- The plate closes the mouth of a vacuum oven and carries the heat shields and water box of its sliding door. Datum: middle of the seal face.
- **Chamber flange:** 710 wide, 700 high. An 8 mm cord lies on a 660 × 650 rectangle; once it is squeezed, metal meets metal.
- **Load:** vacuum, 0.101 MPa inside the cord.
- **Front:** a ribbed water box of 304L, 550 × 530, is welded on centrally. Water reaches 2.5 bar.
- **Seal side:** four heat-shield posts with M6 studs, 8 long, at ±200 across and ±200 up.
- **Below:** a carriage ledge 350 under the datum, with three M6 screws from beneath at 0 and ±220, 7.5 in front of the seal face. They enter the plate by 9.
- **Sides:** four clamp lugs, 50 high, are welded on at 355 from the middle and 275 above and below it.
- 25 a year.

The plate has to seal 660 × 650 against vacuum, 0.101 × 660 × 650 = 43 kN, with water on its other face. I mill it from 304L plate, which welds to the box and resists the water.

At 710 × 700 it matches the flange and reaches 25 past the cord's centreline on every side, so it has metal to rest on. The ribs stiffen its middle, but between the box and the cord it works alone. There, 15 of thickness sees 6 × 0.101 × (325 × 60 − 60² / 2) / 15² = 48 MPa.

The four M6 holes for the posts are blind, because water lies behind them. They are threaded 9.5 deep, and 3 of metal remains under the drill point. Three more M6 holes, threaded 12 deep, enter the bottom edge.

Welding will pull the plate out of flat. The seal face and the bottom edge are therefore skimmed, and the holes tapped, afterwards. The front also has four shallow holes of 5.

The part in build123d (millimetres):

```python
"""Door plate, lying with its seal face up. The origin is the middle of that face; x runs across the door, y up it, and z into the chamber."""

import math
from build123d import *

X, Y, Z = Vector(1, 0, 0), Vector(0, 1, 0), Vector(0, 0, 1)
ORIGIN = (0, 0, 0)
CUT = Mode.SUBTRACT
COARSE = {3: 0.5, 4: 0.7, 5: 0.8, 6: 1, 8: 1.25, 10: 1.5, 16: 2}
DRILL_POINT = math.tan(math.radians(20)) / 2
SHELL_W = 710
SHELL_H = 700
DOOR_T = 15
SILL_YS = (-220, 0, 220)
DOOR_SPOTS = [(283, -331), (248, -331), (236, -309), (201, -309)]  # shallow holes low in the door's front
SPOT_D, SPOT_DEPTH = 5, 2.5
SILL_THREAD = 12
PLUG_POSTS = [(y, z) for y in (-200, 200) for z in (-200, 200)]
PLUG_THREAD = 9.5


def at(origin, up=Z, along=None):
    """A place: the piece's z points along up, and its x along along."""
    return Location(Plane(origin, x_dir=along or (Y if abs(up.X) > 0.9 else X), z_dir=up))


def block(xs, ys, zs, mode=Mode.ADD):
    with Locations((min(xs), min(ys), min(zs))):
        Box(*(max(s) - min(s) for s in (xs, ys, zs)), align=Align.MIN, mode=mode)


def span(size):
    return -size / 2, size / 2


def drill(d, starts, way, depth):
    with Locations(*[at(start, way) for start in starts]):
        Cylinder(d / 2, depth, align=(Align.CENTER, Align.CENTER, Align.MIN), mode=CUT)


def outline(points):
    """A polygon; a third number chamfers that corner."""
    with BuildSketch() as section:
        with BuildLine():
            Polyline(*(p[:2] for p in points), close=True)
        make_face()
        for x, y, *edge in points:
            if edge:
                chamfer(section.vertices().sort_by_distance((x, y))[0], *edge)
    return section.sketch


def turn(profile, start=ORIGIN, way=Z, mode=Mode.ADD):
    """Revolves a closed profile of (diameter, height) pairs; a third number chamfers that corner."""
    revolve(at(start, way) * (Plane.XZ * outline([(d / 2, *rest) for d, *rest in profile])), Axis(start, way), mode=mode)


def thread_size(size):
    return size if isinstance(size, tuple) else (size, COARSE[size])


def core_size(size):
    d, pitch = thread_size(size)
    return round(d - pitch, 1)


def socket(size, mouth, floor, bore=0, beyond=3, point=DRILL_POINT):
    """The profile of a tapped hole from its mouth inward: the thread, and the core hole that runs on for some pitches."""
    (d, pitch), core, way = thread_size(size), core_size(size), math.copysign(1, floor - mouth)
    bottom = floor + way * beyond * pitch
    return [(d, mouth), (d, floor), (core, floor), (core, bottom), (bore, bottom + way * (core - bore) * point)]


def tap(size, starts, way, depth, **hole):
    for start in starts:
        turn([(0, 0), *socket(size, 0, depth, **hole)], start, way, CUT)


SILL_HOLES = [(y, -SHELL_H / 2, -DOOR_T / 2) for y in SILL_YS]

with BuildPart() as piece:
    block(span(SHELL_W), span(SHELL_H), (-DOOR_T, 0))
    tap(6, [(*p, 0) for p in PLUG_POSTS], -Z, PLUG_THREAD, beyond=1.5)
    drill(SPOT_D, [(*p, -DOOR_T) for p in DOOR_SPOTS], Z, SPOT_DEPTH)
    tap(6, SILL_HOLES, Y, SILL_THREAD)

result = piece.part
```
